A belt-driven ram pushes plastic strips down into an analyser. Its bracket carries the whole drive.

Datum: x right from the rail's seat, y forward from the rail's centreline, z up from the base plate.
- Rail, on the right: M3 at y 0, z 103 to 203, every 25. M4 end buffers at z 86.5 and 219.5.
- Belt idler: M4 at y 30, z 218. Sensor: M3 at y 58, z 190 and 206.
- Motor, on the left: axis y 30, z 32, pilot 22, M3 on a 31 square. It must slide 3 to tension the belt.
- Base plate: M4 threads at x -14, y -1 and 59.
- Funnel: back face at y -39, screws at x -56 and -24, z 82.
- Cover: M3 from above at x 13, y 6 and 44, seat z 233.
- The ram's arm passes behind y -21, z 114 to 226.
- Load: 65 N at x -40. Splashes. 300 a year.

Rail, motor, idler and sensor share one plane, so the bracket is an upright 2 mm plate with folded tabs. Stainless 304 stands splashes uncoated, and laser cutting places all holes in one set-up.

The plate is 83 wide. Its rear edge is at y -17, 4 mm clear of the ram's arm. A foot turns left for the base plate and a top tab turns right for the cover. A third tab, 30 high, reaches round behind the funnel and ends 18 below the arm's lowest point.

Rail, buffer, idler, sensor and cover holes are tapped in the sheet, so no nuts are needed behind. The motor's pilot and screws sit in slots 3 longer than wide.

A jammed strip gives 65 N x 39 mm = 2.5 N m. Across the motor opening, 60.7 x 2 mm remain, so the stress is about 63 MPa, well under yield. The plate is less stiff than it is strong: between foot and rail it will bend visibly in a jam.

CAD program (CadQuery, mm):

```python
"""Ram bracket. Here x points up, y toward the analyser's front and z right; the origin is on the rail's seat and centreline, 198 above the base plate."""

import math

import cadquery as cq

UP = (0, 0, 1)
RIGHT = (1, 0, 0)
SHEET = 2  # all folded steel; the inside radius equals the thickness
M3 = 3.4
M4 = 4.5


def folded(plane, path, width, t=SHEET):
    """A strip with one square bend. The path is its outer face; the metal lies inside the bend."""
    (u0, v0), (u, _), (_, v1) = path
    du, dv = math.copysign(t, u0 - u), math.copysign(t, v1 - v0)
    return (
        plane.moveTo(u0, v0)
        .lineTo(u + 2 * du, v0)
        .tangentArcPoint((u, v0 + 2 * dv), relative=False)
        .lineTo(u, v1)
        .lineTo(u + du, v1)
        .lineTo(u + du, v0 + 2 * dv)
        .tangentArcPoint((u + 2 * du, v0 + dv), relative=False)
        .lineTo(u0, v0 + dv)
        .close()
        .extrude(width)
    )


PLATE_TOP = 240
BLOCK_L = 35
BUFFER_D = 8
MOTOR_PITCH, MOTOR_PILOT, TAKE_UP = 31, 22, 3  # a belt is tensioned by sliding its motor in slots
BELT_Y = 30
IDLER_X = 20
FLAG_Y = 48
SENSOR_HOLES = [(-8, FLAG_Y + 10), (8, FLAG_Y + 10)]


def rail_holes(stroke):
    count = (stroke + BLOCK_L - 12) // 25 + 1
    return [(25 * (k - (count - 1) / 2) - stroke / 2, 0) for k in range(count)]


def buffer_points(stroke):
    reach = (BLOCK_L + BUFFER_D) / 2
    return [(reach, 0), (-stroke - reach, 0)]


INCUBATOR = (-135, 185)
TRACK_TOP = 352
TRACK_YS = (-270, 74)
RAM = cq.Plane(origin=(-95, 57, 438), xDir=UP, normal=RIGHT)
RAM_STROKE, RAM_MOTOR_X = 90, -166
RAM_TOP = 35
RAM_FOOT_HOLES = [(-1, -14), (59, -14)]
RAM_COVER_HOLES = [(6, 13), (44, 13)]
FUNNEL_ZS = (304, TRACK_TOP)
FUNNEL_BACK = -89
FUNNEL_HOLES = [(-16, 322), (16, 322)]


def within(place, x, y, z):
    """A point of the product in a place's own frame."""
    return place.toLocalCoords(cq.Vector(x, y, z)).toTuple()


low, edge, _ = within(RAM, 0, TRACK_YS[1], PLATE_TOP)
tab_low, tab, _ = within(RAM, 0, INCUBATOR[1] + FUNNEL_BACK, FUNNEL_ZS[0] + 2)
screws = [within(RAM, INCUBATOR[0] + x, 0, z) for x, z in FUNNEL_HOLES]

bracket = (
    cq.Workplane("XY", origin=(low + 6, edge, -SHEET))
    .box(RAM_TOP - 6 - (low + 6), 66 - edge, SHEET, centered=False)
    .union(folded(cq.Workplane("XZ", origin=(0, 66, 0)), [(0, 0), (low, 0), (low, -24)], 75))
    .union(folded(cq.Workplane("XZ", origin=(0, 53, 0)), [(0, -SHEET), (RAM_TOP, -SHEET), (RAM_TOP, 21)], 56))
    .union(folded(cq.Workplane("YZ", origin=(tab_low, 0, 0)), [(0, 0), (tab - SHEET, 0), (tab - SHEET, -66)], 30))
)

# Rail, sensor, buffers and idler
bracket = (
    bracket.copyWorkplane(cq.Workplane("XY"))
    .pushPoints(rail_holes(RAM_STROKE) + SENSOR_HOLES)
    .hole(3, SHEET)
    .copyWorkplane(cq.Workplane("XY"))
    .pushPoints(buffer_points(RAM_STROKE) + [(IDLER_X, BELT_Y)])
    .hole(4, SHEET)
)

# Motor
bracket = (
    bracket.copyWorkplane(cq.Workplane("XY", origin=(RAM_MOTOR_X, BELT_Y, 0)))
    .slot2D(MOTOR_PILOT + 0.3 + TAKE_UP, MOTOR_PILOT + 0.3)
    .cutBlind(-SHEET)
    .copyWorkplane(cq.Workplane("XY", origin=(RAM_MOTOR_X, BELT_Y, 0)))
    .rarray(MOTOR_PITCH, MOTOR_PITCH, 2, 2)
    .slot2D(M3 + TAKE_UP, M3)
    .cutBlind(-SHEET)
)

# Foot, cover and funnel screws in the flanges
bracket = (
    bracket.copyWorkplane(cq.Workplane("YZ", origin=(low + SHEET, 0, 0)))
    .pushPoints(RAM_FOOT_HOLES)
    .hole(M4, SHEET)
    .copyWorkplane(cq.Workplane("YZ", origin=(RAM_TOP, 0, 0)))
    .pushPoints(RAM_COVER_HOLES)
    .hole(3, SHEET)
    .copyWorkplane(cq.Workplane("XZ", origin=(0, tab - SHEET, 0)))
    .pushPoints([(x, z) for x, _, z in screws])
    .hole(M3, SHEET)
)

result = bracket
```
